Block that joins a lifting arm to its guide and lead screw. Datum: the screw's upright axis and the arm's top face.

- Guide block: its upright face is 12 mm behind the axis, with four M3 threads, 3.5 mm deep, 20 mm apart across and 15 mm apart in height, centred 11.5 mm up.
- Lead nut: flange 22 mm, body 10.2 mm, seated 23 mm up; two M3 screws, 16 mm apart, front to back.
- Arm: 22 mm wide and 12 mm thick, below the datum, ending 11.5 mm behind the axis. Two M3 screws come up through it, also 16 mm apart, and stand 8 mm out.
- Load: 15 N, about 100 mm in front of the axis, plus knocks from the side.
- A sensor above looks down at a metal face 27 mm to one side, 23 mm up.
- A wire saddle, with one M3 screw, goes on that same side.
- 400 a year.

Three things meet here at right angles: guide, nut and arm. A single milled block of 6061 keeps their faces square without adjustment.

It is 24 mm deep, which puts the screw axis 12 mm from the guide. The four guide screws lie in deep counterbores from the front, leaving 11 mm under their heads, so short M3 screws do.

The arm tips about its rear end, 111.5 mm behind the load, which makes 15 x 111.5 = 1,670 Nmm. The front screw is 19.5 mm from that end and pulls with about 86 N at most; that is little for M3.

Two screws in line resist a sideways knock poorly. So the arm's root lies between two cheeks 4 mm high, 22.04 mm apart, and they take the twist along the block's whole depth.

On one side the block extends to 30 mm from the axis. Its top there is the sensor's target, and its flank has the saddle's thread.

CAD program (build123d, mm):

```python
"""Arm carriage."""

from build123d import *

CORE = {2.5: 2.05, 3: 2.5, 4: 3.3}  # tap drills
NUT_PCD = 16
MGN12 = (12, 8, 25, 3, 3.5, 27, 35, 13, 20, 15, 3.5)
ARM_W = 22
CARRIAGE_L = 24
CARRIAGE_H = 23
ARM_SENSOR_Y = 27
CHEEK_H = 4
SADDLE_EAR = 8
CUT = Mode.SUBTRACT
X, Y, Z = Vector(1, 0, 0), Vector(0, 1, 0), Vector(0, 0, 1)
SIDES, ORIGIN = (-1, 1), [(0, 0, 0)]


def outline(*corners, mode=Mode.ADD):
    """A polygon in the open sketch; a corner's third number is its radius."""
    anticlockwise = sum(a[0] * b[1] - a[1] * b[0] for a, b in zip(corners, corners[1:] + corners[:1])) > 0
    face = Face(Wire.make_polygon([c[:2] for c in corners[::1 if anticlockwise else -1]]))
    for x, y, r in (c for c in corners if c[2:] and c[2]):
        face = face.fillet_2d(r, [face.vertices().sort_by_distance((x, y, 0))[0]])
    add(face, mode=mode)


def rect(x0, x1, y0, y1, r=0, mode=Mode.ADD):
    outline((x0, y0, r), (x1, y0, r), (x1, y1, r), (x0, y1, r), mode=mode)


def grid(dx, dy, x=0, y=0):
    return [(x + i * dx / 2, y + j * dy / 2) for i in SIDES for j in SIDES]


def level(points, z):
    return [(x, y, z) for x, y in points]


def spots(points, way):
    """Places whose -z points along the way that a drill or screw goes in."""
    return [Location(Plane(p, z_dir=-way)) for p in points]


def disc(d, z0, z1, mode=Mode.ADD):
    with Locations((0, 0, (z0 + z1) / 2)):
        Cylinder(d / 2, abs(z1 - z0), mode=mode)


def holes(points, way, d, depth, counterbore=None, sink=0):
    with Locations(*spots(points, way)):
        disc(d, -depth, 0, CUT)
        if counterbore:
            disc(counterbore[0], -counterbore[1], 0, CUT)
        if sink:
            Cone(d / 2, sink / 2, (sink - d) / 2, align=(Align.CENTER, Align.CENTER, Align.MAX), mode=CUT)


def tapped(points, way, m, depth):
    """Blind threads, with the tap drill's run-out."""
    holes(points, way, CORE[m], depth + m / 2, (m, depth))


NUT_SCREWS = [(s * NUT_PCD / 2, 0) for s in SIDES]
CARRIAGE_SCREWS = grid(*MGN12[8:10], y=CARRIAGE_H / 2)

with BuildPart() as carriage:
    with BuildSketch(Plane.XY.offset(-CHEEK_H)):
        rect(-CARRIAGE_L / 2, CARRIAGE_L / 2, -15, ARM_SENSOR_Y + 3, 2)
    extrude(amount=CHEEK_H + CARRIAGE_H)
    with BuildSketch():
        Rectangle(CARRIAGE_L, ARM_W + 0.04)
    extrude(amount=-CHEEK_H, mode=CUT)
    holes(ORIGIN, Z, 10.5, CARRIAGE_H)
    tapped(NUT_SCREWS, Z, 3, 9)
    tapped(level(NUT_SCREWS, CARRIAGE_H), -Z, 3, 6)
    tapped([(0, ARM_SENSOR_Y + 3, CARRIAGE_H / 2 - SADDLE_EAR)], -Y, 3, 6.5)
    holes([(-CARRIAGE_L / 2, y, z) for y, z in CARRIAGE_SCREWS], X, 3.4, CARRIAGE_L, (6, CARRIAGE_L - 11))

result = carriage.part
```
